We need a plate under the centre of a racing quadcopter's 4 mm deck. It closes the deck's slots from below, takes the screw heads and gives the battery pads a flat seat.

Datum is the craft's centre, x sideways, y rearward. M3 button heads, 5.7 mm across, sit at (±15.25, -8.75), (±15.25, 21.75), (±18.4, -25.2) and (±10.4, 42.5). The slots to cover lie at x ±13.4 to ±15.6, from y -35.8 to -27.7 and from 33.7 to 40.3. Two pads, 24 mm across by 18 mm, are stuck on at y -19 and 29.

The battery strap comes down at x ±25.5, between y -4 and 17; stay inside it. The screws at the last two pairs are 10 mm long and need 4 mm of thread beyond both plates. The 160 g pack pulls on its strap with 12 N at full throttle. Outdoor use, 2,000 a year.

The screws settle the thickness: 10 mm less 4 mm of deck and 4 mm of thread leaves 2 mm. I rout the plate from 2 mm phenolic laminate, which needs no tooling at 2,000 a year.

The outline is a round-ended strip 40 mm wide and 100.5 mm long. That covers the slots and both pads, leaves about 3 mm of material beside the inner and rear holes, and stays 5.5 mm inside the strap on each side.

The front pair does not fit the strip. A 3.2 mm hole at x 18.4 reaches x 20.0, exactly the strip's edge, so it would break out. I add a round ear of 5 mm radius about each of these holes. It leaves 3.4 mm around the hole and carries the whole screw head. Fillets of 2 mm blend the ears into the strip, so that no sharp notch starts a crack and the cutter can follow the edge.

The part in FreeCAD (millimetres):

```python
"""Belly plate."""

import math

import FreeCAD as App
import Part
from FreeCAD import Vector

PLATE_T = 2
M3_HOLE = 3.2
END_R, NOSE_Y, TAIL_Y = 20, -29.5, 31
STACK_Y, STACK_PITCH = 6.5, 30.5  # the 30.5 mm M3 flight-stack pattern
STACK_HOLES = [(x * STACK_PITCH / 2, STACK_Y + y * STACK_PITCH / 2) for y in (-1, 1) for x in (1, -1)]
STANDOFFS = [(18.4, -25.2), (-18.4, -25.2)]  # the front pair of 10 mm screws, which hold standoffs on the deck
POSTS = [(10.4, 42.5), (-10.4, 42.5)]
BELLY_EAR_R = 5
FILLET_R = 2


def deck_holes():
    """What passes through both the main and the belly plate."""
    return Part.makeCompound(
        [Part.makeCylinder(M3_HOLE / 2, PLATE_T + 2, Vector(x, y, -1)) for x, y in STACK_HOLES + STANDOFFS + POSTS]
    )


def arc_middle(center, radius, start, end):
    """The middle of the short arc from start to end."""
    return center + ((start + end) * 0.5 - center).normalize() * radius


def mirrored_point(p):
    return Vector(-p.x, p.y, p.z)


nose = Vector(0, NOSE_Y, 0)
ear = Vector(STANDOFFS[0][0], STANDOFFS[0][1], 0)
end_reach = END_R + FILLET_R
ear_reach = BELLY_EAR_R + FILLET_R

# centre of the fillet between the nose arc and the ear
to_ear = ear - nose
distance = to_ear.Length
along = (end_reach**2 - ear_reach**2 + distance**2) / (2 * distance)
across = math.sqrt(end_reach**2 - along**2)
to_ear.normalize()
low = nose + to_ear * along + Vector(to_ear.y, -to_ear.x, 0) * across

# centre of the fillet between the ear and the straight side
high = Vector(end_reach, ear.y + math.sqrt(ear_reach**2 - (end_reach - ear.x) ** 2), 0)

# tangent points up the right side
p1 = nose + (low - nose) * (END_R / end_reach)
p2 = ear + (low - ear) * (BELLY_EAR_R / ear_reach)
p3 = ear + (high - ear) * (BELLY_EAR_R / ear_reach)
p4 = Vector(END_R, high.y, 0)
p5 = Vector(END_R, TAIL_Y, 0)

right_arcs = [
    (p1, arc_middle(low, FILLET_R, p1, p2), p2),
    (p2, ear + Vector(BELLY_EAR_R, 0, 0), p3),
    (p3, arc_middle(high, FILLET_R, p3, p4), p4),
]
left_arcs = [tuple(mirrored_point(p) for p in reversed(arc)) for arc in reversed(right_arcs)]

edges = [Part.Arc(mirrored_point(p1), Vector(0, NOSE_Y - END_R, 0), p1).toShape()]
edges += [Part.Arc(*arc).toShape() for arc in right_arcs]
edges.append(Part.LineSegment(p4, p5).toShape())
edges.append(Part.Arc(p5, Vector(0, TAIL_Y + END_R, 0), mirrored_point(p5)).toShape())
edges.append(Part.LineSegment(mirrored_point(p5), mirrored_point(p4)).toShape())
edges += [Part.Arc(*arc).toShape() for arc in left_arcs]

outline = Part.Face(Part.Wire(edges))
plate = outline.extrude(Vector(0, 0, PLATE_T)).cut(deck_holes())

result = plate
Part.show(result)
```
